Closing disc of a DN150 water valve; it turns 90° on a vertical stem. Heights are from the pipe axis, up positive.

- Liner: rubber, 150 mm bore, 8 mm thick on iron. It wants 10 to 30% squeeze from the disc's edge.
- Liner pads: flat, at ±71.3 mm, 34 mm across. The disc's ends should press in about 1.2 mm and stay on the pads at all angles.
- Stem: 19.95 mm above the drive, 16.95 mm below. The drive, from -45 to -21, has 36 involute splines of module 0.5 and 20° pressure angle, 19.5 mm over the tips. The shut disc's plane runs midway between two splines.
- Loads: 16 bar from either side, 28 kN in all; 119 Nm through the splines.
- Open, it should obstruct the flow as little as possible.
- Wet all the time, up to 100 °C.
- Yearly need: 5,000.

Constant contact with water and a curved, rib-backed shape lead to 316, investment cast solid and then machined.

The edge is turned to 151.8 mm and rounded at 2.5 mm. It squeezes the liner 0.9 mm in 8, or 11%, without cutting it. The boss is faced flat at ±72.5 mm for 1.2 mm of squeeze on the pads.

To keep the flow open, the plate is a lens, 23 mm thick in the middle and thin at the edge. The boss swells only to 37 mm at mid-height and narrows to about 29 mm at its ends. A thin cross rib stiffens the two wings.

Splines are poor bearings, so they only drive, from -46 to -21. Round bores, 20 mm above and 17 mm below, carry the 28 kN. Both are reamed in line from the turned edge, which keeps the disc central in the liner. A 20.5 mm relief under the splines gives the broach's chips room.

The part in CadQuery (millimetres):

```python
"""Disc. Round bores at both ends of the boss bear the pressure; the splines between them only drive."""

import cadquery as cq
from math import acos, atan2, cos, degrees, pi, radians, sin, tan

LINER_R = 75
LINER_RIM = 96
SQUEEZE = 0.9
HUB_FLAT = 72.5
EDGE_R, EDGE_ANGLE, EDGE_FOOT = 2.5, 60, 1  # the disc's rounded sealing edge
DISC_R, BOSS_R, DISC_RIB = LINER_R + SQUEEZE, 14.5, 3.5
LENS = [(0, 11.5), (66, 4.5), (70, 2.5)]  # radius and half thickness, for 16 bar
BELLY_R = 18.5  # the boss swells with the lens
STEM_D = 20
FOOT_D = 17
SPLINES = 36
SPLINE_MODULE = 0.5
SPLINE_SHIFT = 0.5
SPLINE_R = SPLINE_MODULE * (SPLINES / 2 + SPLINE_SHIFT)
DRIVE_LOW, DRIVE_TOP, CHIP_ROOM_D, CHIP_ROOM_W = -46, -21, 20.5, 4
PRESSURE_ANGLE = 20


def polar(r, angle):
    return r * cos(radians(angle)), r * sin(radians(angle))


def disc_blank(stock=0.0):
    """A lens with a bevelled band, stem boss and cross rib, trimmed to a circle with two flats."""
    reach = DISC_R + 2.4

    half = [(-reach - 3, 2.4), (-BOSS_R, BELLY_R - 0.7), (BOSS_R, BELLY_R - 0.7), (reach + 3, 2.4)]
    rib = (
        cq.Workplane("XY", origin=(0, 0, -DISC_RIB / 2))
        .polyline([(x, -y) for x, y in half] + half[::-1])
        .close()
        .extrude(DISC_RIB)
        .edges()
        .filter(lambda e: e.Length() > BOSS_R)
        .fillet(1.2)
    )

    end = (reach + 3, BOSS_R - 0.5, 1)
    sections = []
    for z, r, web in (end, (0, BELLY_R, LENS[0][1] - 0.8), (-end[0], *end[1:])):
        section = (
            cq.Sketch()
            .circle(r)
            .rect(2 * BELLY_R + 4, 2 * web)
            .clean()
            .vertices("not(<X or >X)")
            .fillet(6)
            .reset()
        )
        sections.append(section.moved(cq.Location(cq.Vector(0, 0, z))))
    boss = cq.Workplane("XY").placeSketch(*sections).loft()

    # the lens arc leaves the axis square to it
    (x0, y0), (x1, y1) = LENS[:2]
    slope = atan2(y0 - y1, x1 - x0)
    mid_x = (x1 - x0) / 2 / cos(slope)
    lens = (
        cq.Workplane("XY")
        .moveTo(x0, y0)
        .threePointArc((mid_x, y0 - mid_x * tan(slope / 2)), (x1, y1))
        .lineTo(*LENS[2])
        .lineTo(reach, 2)
        .lineTo(reach, 0)
        .lineTo(0, 0)
        .close()
        .revolve(360, (0, 0, 0), (0, 1, 0))
        .mirror("XZ", union=True)
    )
    return (
        lens.union(boss)
        .union(rib)
        .intersect(cq.Workplane("XY").box(3 * reach, reach, 2 * (HUB_FLAT + stock)))
        .intersect(cq.Workplane("XZ").cylinder(reach, DISC_R + 1))
    )


def spline_outline(root, tip, play=0.0):
    """The corners of the involute splines; root and tip in modules from their middle circle."""
    angle = radians(PRESSURE_ANGLE)
    pitch_r, flank = SPLINES * SPLINE_MODULE / 2, []
    thickness = SPLINE_MODULE * (pi / 2 + 2 * SPLINE_SHIFT * tan(angle)) - play
    for r in (SPLINE_R - root * SPLINE_MODULE, SPLINE_R, SPLINE_R + tip * SPLINE_MODULE):
        roll = acos(pitch_r * cos(angle) / r)
        flank.append((r, degrees(thickness / (2 * pitch_r) + tan(angle) - angle - tan(roll) + roll)))
    return [polar(r, (k + 0.5) * 360 / SPLINES - side * half) for k in range(SPLINES) for side in (1, -1) for r, half in flank[::side]]


DISC_SOCKET = spline_outline(1, 1.2)

crown_x, crown_y = polar(EDGE_R, EDGE_ANGLE)
crown_x += DISC_R - EDGE_R
foot_x, foot_y = polar(EDGE_R + EDGE_FOOT, EDGE_ANGLE)
foot_x += DISC_R - EDGE_R - EDGE_FOOT
edge = (
    cq.Workplane("XY")
    .moveTo(crown_x, -crown_y)
    .threePointArc((DISC_R, 0), (crown_x, crown_y))
    .tangentArcPoint((foot_x, foot_y), relative=False)
    .lineTo(foot_x, BOSS_R)
    .lineTo(LINER_RIM, BOSS_R)
    .lineTo(LINER_RIM, -BOSS_R)
    .lineTo(foot_x, -BOSS_R)
    .lineTo(foot_x, -foot_y)
    .tangentArcPoint((crown_x, -crown_y), relative=False)
    .close()
    .revolve(360, (0, 0, 0), (0, 1, 0))
)

foot_bore = cq.Workplane("XY").cylinder(4 * DISC_R, FOOT_D / 2)
stem_bore = cq.Workplane("XY", origin=(0, 0, DRIVE_TOP)).circle(STEM_D / 2).extrude(2 * DISC_R)
chip_room = cq.Workplane("XY", origin=(0, 0, DRIVE_LOW)).circle(CHIP_ROOM_D / 2).extrude(-CHIP_ROOM_W)
socket = (
    cq.Workplane("XY", origin=(0, 0, DRIVE_LOW))
    .polyline(DISC_SOCKET)
    .close()
    .extrude(DRIVE_TOP - DRIVE_LOW)
)

result = disc_blank().cut(edge).cut(foot_bore).cut(stem_bore).cut(chip_room).cut(socket)
```
